A cargo drone has a removable canopy over its electronics. This part keeps rain and salt spray out at the joint; 60 are needed a year.

- The joint is flat and follows the hull's outline, 1,130 x 510 mm: straight flanks 440 long, then tangent arcs of radius 720, 150 and 260 to each end.
- Measured inward from that outline, the lower side is the hull's edge from 0 to 3, an open gap from 3 to 5.5, then the deck. All lie level.
- The upper side is the canopy's flat foot, from 0 to 16.
- Four latches, two on each flank, hold a gap of 2.8 mm between the two sides when closed.
- The hull can be unscrewed from the frame that carries the deck.
- The canopy comes off at every battery change and may sit up to 3 mm out of place.
- -10 to 40 °C.

There are two leaks to shut: the one under the canopy, and the 2.5 mm slot between hull and deck. One band can cover both if it is wide enough. I make it 12 mm wide from the outline inward, so it lies on the hull's edge, bridges the slot and still has 6.5 mm on the deck. The canopy's 16 mm foot reaches 4 mm past it on the inside. When the canopy sits 3 mm out of place, the foot still presses at least 9 mm of the band. On one side it then misses the hull's edge, so a little water may reach the slot there, but not the deck. The slot leads into the hull, so this misses the need. The canopy's foot must reach 3 mm further out, past the outline; it then covers the hull's edge even when the canopy sits 3 mm out of place.

The band is glued to the deck only, along its inner 6.5 mm. It then stays in place when the canopy comes off, and the hull can still be removed.

Closed-cell EPDM foam 4 mm thick is squeezed to 2.8, which is 30%. That takes up small waves in a thin canopy. The band is 2.8 m long, so 336 cm² of foam push back at the latches. It has to be the softest grade, with at most 15 kPa at 25% squeeze and so about 18 kPa at 30%. That makes 600 N in all, or 150 N at each of the four latches, which can be pressed down by hand one after another. A medium grade, with 35 kPa or more at 25%, would take over twice as much.

The band is laser cut from sheet as one closed ring. Strip would be cheaper in material, but its butt joint is where water gets in. Laser cutting needs no die, which suits 60 pieces of this size a year. The sheet must be free of chlorine: neoprene and PVC foams give off hydrogen chloride under the laser.

The part in CadQuery (millimetres):

```python
"""Gasket."""

import math
import cadquery as cq

RIM_PLAN = (255, 565, 720, 150, 260, 220)  # half width, half length; flank, corner and nose radii; half the straight
GASKET_T = 4
GASKET_W = 12


def plan_outline(plan, inset=0.0):
    """The hull's outline: straight sides, then flank, corner and nose arcs that run into each other."""
    half_w, half_l, flank, corner, nose, straight = plan
    a, c = cq.Vector(half_w - flank, straight), cq.Vector(0, half_l - nose)
    span, way = (c - a).Length, (c - a).normalized()
    along = ((flank - corner) ** 2 - (nose - corner) ** 2 + span**2) / (2 * span)
    b = a + way * along + cq.Vector(-way.y, way.x) * math.sqrt((flank - corner) ** 2 - along**2)
    turns = [0, math.atan2((b - a).y, (b - a).x), math.atan2((b - c).y, (b - c).x), math.pi / 2]
    side, bend, tip = (
        [centre + cq.Vector(math.cos(t), math.sin(t)) * (radius - inset) for t in (t0, (t0 + t1) / 2, t1)]
        for centre, radius, t0, t1 in zip((a, b, c), (flank, corner, nose), turns, turns[1:])
    )
    back, bend_back, tip_back = ([cq.Vector(-p.x, p.y) for p in arc[::-1]] for arc in (side, bend, tip))
    outline = cq.Workplane("XY").moveTo(side[0].x, side[0].y)
    for end in (1, -1):
        for arc in (side, bend, [tip[0], tip[2], tip_back[2]], bend_back, back):
            outline = outline.threePointArc(arc[1] * end, arc[2] * end)
        outline = outline.lineTo(-side[0].x * end, -side[0].y * end)
    return outline.close()


width = GASKET_W
thick = GASKET_T

result = plan_outline(RIM_PLAN).extrude(thick).cut(plan_outline(RIM_PLAN, width).extrude(thick))
```
